An adapter is needed between a robot's roll reducer and its forearm, since their screw circles differ. Measure from the reducer's output face.

- Reducer: 40 mm pilot bore, 5 mm deep; eight M5 threads on a 54 mm circle, the first at 0°; a 4 mm pin hole on the same circle at 247.5°.
- Forearm: 72 mm bore in its foot, eight M5 clearance holes on a 134 mm circle, the first at 22.5°, with the heads on the forearm's side, a 4 mm dowel at 55 mm radius and 0°.
- A fixed housing nose, 150 mm across, ends 1 mm behind the output face.
- A 25 mm cable tube is bonded into the centre and turns with the forearm.
- Load: 98 N m peak torque and 75 N m static bending.
- The forearm must come back to the same angle after removal.

Plan for 300 a year.

Two screw circles, one inside the other, suggest a plain disc: the inner screws go in first, and the forearm then covers them. I turn it from C45, which takes strong threads in little thickness.

The disc is 8 mm thick, ten turns of M5. Bending loads the forearm's screws with at most 4 × 75/(8 × 0.134) = 280 N each. The reducer's, on the smaller circle, get up to 4 × 75/(8 × 0.054) = 694 N, still little beside the several kilonewtons that a tightened M5 clamps with. A diameter of 149 mm covers the nose's end without standing out beyond it.

A 40 mm spigot, 4 mm long, centres the disc on the reducer, and a 72 mm one, 3 mm long, centres the forearm. Each has 0.04 mm of play. The centre is bored to 25.1 mm, which leaves a thin gap for the adhesive.

Two reamed 4 mm holes fix the angle, one toward each neighbour. The reducer's has a 7 mm recess from behind for the collar of a diamond pin, so pin and spigot don't fight. Drilled, tapped and blackened.

The model, in CadQuery:

```python
"""J4 flange."""

from math import cos, radians, sin
import cadquery as cq

PLAY = 0.04  # off a spigot's diameter
LEAD_IN = 0.5
SMALL_DOWEL = 4
DIAMOND_RECESS = 2
M5, M5_CLEARANCE = 5, 5.5
OUT_CIRCLE, OUT_BOLTS, DOWEL_CIRCLE = 54, 8, 54
B6705_BORE = 25
NOSE_R = 75
J4_FLANGE_THICK, J4_PILOT, NECK_BORE = 8, 40, 72
BOTTOM, TOP = -4, J4_FLANGE_THICK + 3


def polar(radius, angle):
    return radius * cos(radians(angle)), radius * sin(radians(angle))


def ring(circle, count, start=0):
    return [polar(circle / 2, start + 360 * k / count) for k in range(count)]


WAVE_DOWEL = polar(DOWEL_CIRCLE / 2, 180 + 540 / OUT_BOLTS)
NECK_DOWEL = (55, 0)

pilot_r = (J4_PILOT - PLAY) / 2
flange_r = NOSE_R - 0.5
neck_r = (NECK_BORE - PLAY) / 2
bore_r = (B6705_BORE + 0.1) / 2

# Profile of (radius, height), with a lead-in on every outer corner
profile = [
    (pilot_r - LEAD_IN, BOTTOM),
    (pilot_r, BOTTOM + LEAD_IN),
    (pilot_r, 0),
    (flange_r - LEAD_IN, 0),
    (flange_r, LEAD_IN),
    (flange_r, J4_FLANGE_THICK - LEAD_IN),
    (flange_r - LEAD_IN, J4_FLANGE_THICK),
    (neck_r, J4_FLANGE_THICK),
    (neck_r, TOP - LEAD_IN),
    (neck_r - LEAD_IN, TOP),
    (bore_r + LEAD_IN, TOP),
    (bore_r, TOP - LEAD_IN),
    (bore_r, BOTTOM + LEAD_IN),
    (bore_r + LEAD_IN, BOTTOM),
]

result = (
    cq.Workplane("XZ")
    .polyline(profile)
    .close()
    .revolve(360, (0, 0, 0), (0, 1, 0))
    # J4 output screws
    .copyWorkplane(cq.Workplane("XY", origin=(0, 0, TOP)))
    .pushPoints(ring(OUT_CIRCLE, OUT_BOLTS))
    .hole(M5_CLEARANCE)
    # Forearm screws
    .pushPoints(ring(134, 8, 22.5))
    .hole(M5)
    # Dowels
    .pushPoints([WAVE_DOWEL, NECK_DOWEL])
    .hole(SMALL_DOWEL)
    # Recess for the collar of the diamond pin
    .copyWorkplane(cq.Workplane("XY"))
    .pushPoints([WAVE_DOWEL])
    .circle((SMALL_DOWEL + 3) / 2)
    .cutBlind(DIAMOND_RECESS)
)
```
